One sheet, used 200 times per motor, makes the rotor core of a servo motor: a million a year from a press that delivers one piece per stroke.

The core is 100 mm long and is pressed on a shaft seat of 30.05 mm with a keyway 4.1 wide and 2.0 deep. It carries ten poles. Each pole is a row of four magnets, 16.5 wide and 25 long, with flat backs 29.8 from the axis and outer faces on a 68 mm circle. They are bonded on and need locating sideways.

The stator has twelve slots. The motor must creep smoothly, with cogging under 0.1 N m, and we want only one sheet form. Sheets should hold together before the shaft goes in. Peak torque is 42.9 N m at 2000 rpm; low inertia is welcome.

A million alike means a progressive die, in 0.5 mm M400-50A electrical steel.

Twelve slots and ten poles cog 60 times a turn, every 6°. Two halves of the core set 3° apart cancel the main part of that. One sheet does both: its magnet seats stand 1.5° off the key tab, and the rear half of the core is turned over. The result is to be tested.

Each seat is a flat 16.6 wide, cut about 0.9 mm into the 63.6 circle at its edges, so small shoulders keep the magnets in line. The bore is 30, for a 0.05 press on the shaft, and the tab, 4 × 1.8, sets the angle.

Five half-sheared dimples, 2.5 across and 0.25 deep, lock each sheet into the next. The two packs meet with their hollow sides, so no dimple stands between them. Five 7 mm holes, set between the dimples, take out weight. The die cuts the bore at one station and the outline at a later one, where a pilot in the bore keeps them concentric.

CAD program (CadQuery, mm):

```python
"""Rotor lamination. The magnets' seats stand half of the skew off the tab, and the rear half of the core is turned over."""

import cadquery as cq

SHEET_T = 0.5
POLES = 10
MAGNET_W = 16.5
MAGNET_SEAT = 29.8
CORE_D = 63.6
CORE_BORE = 30
CORE_HOLE, CORE_HOLE_R, CORE_HOLES = 7, 22.5, 5
TAB_W, TAB_H = 4, 1.8
SKEW = 3  # between the two halves of the core: half of the cogging's period of 360 / 60, which cancels it
DIMPLE_D, DIMPLE_H, DIMPLE_R, DIMPLE_TIGHT = 2.5, 0.25, 18.7, 0.02  # half-shears, which lock each sheet in the next

tab = (
    cq.Workplane("XY", origin=(0, CORE_BORE / 2, 0))
    .rect(TAB_W, 2 * TAB_H)
    .extrude(SHEET_T)
    .edges("|Z")
    .fillet(0.4)
)
bumps = (
    cq.Workplane("XY", origin=(0, 0, SHEET_T))
    .polarArray(DIMPLE_R, 90, 360, CORE_HOLES)
    .circle((DIMPLE_D + DIMPLE_TIGHT) / 2)
    .extrude(DIMPLE_H)
)

sheet = (
    cq.Workplane("XY")
    .circle(CORE_D / 2)
    .circle(CORE_BORE / 2)
    .extrude(SHEET_T)
    .polarArray(MAGNET_SEAT + 5 / 2, 90 + SKEW / 2, 360, POLES)
    .rect(5, MAGNET_W + 0.1)
    .cutBlind(SHEET_T)
    .polarArray(CORE_HOLE_R, 270, 360, CORE_HOLES)
    .circle(CORE_HOLE / 2)
    .cutBlind(SHEET_T)
    .polarArray(DIMPLE_R, 90, 360, CORE_HOLES)
    .circle(DIMPLE_D / 2)
    .cutBlind(DIMPLE_H)
    .union(tab)
    .union(bumps)
)

result = sheet
```
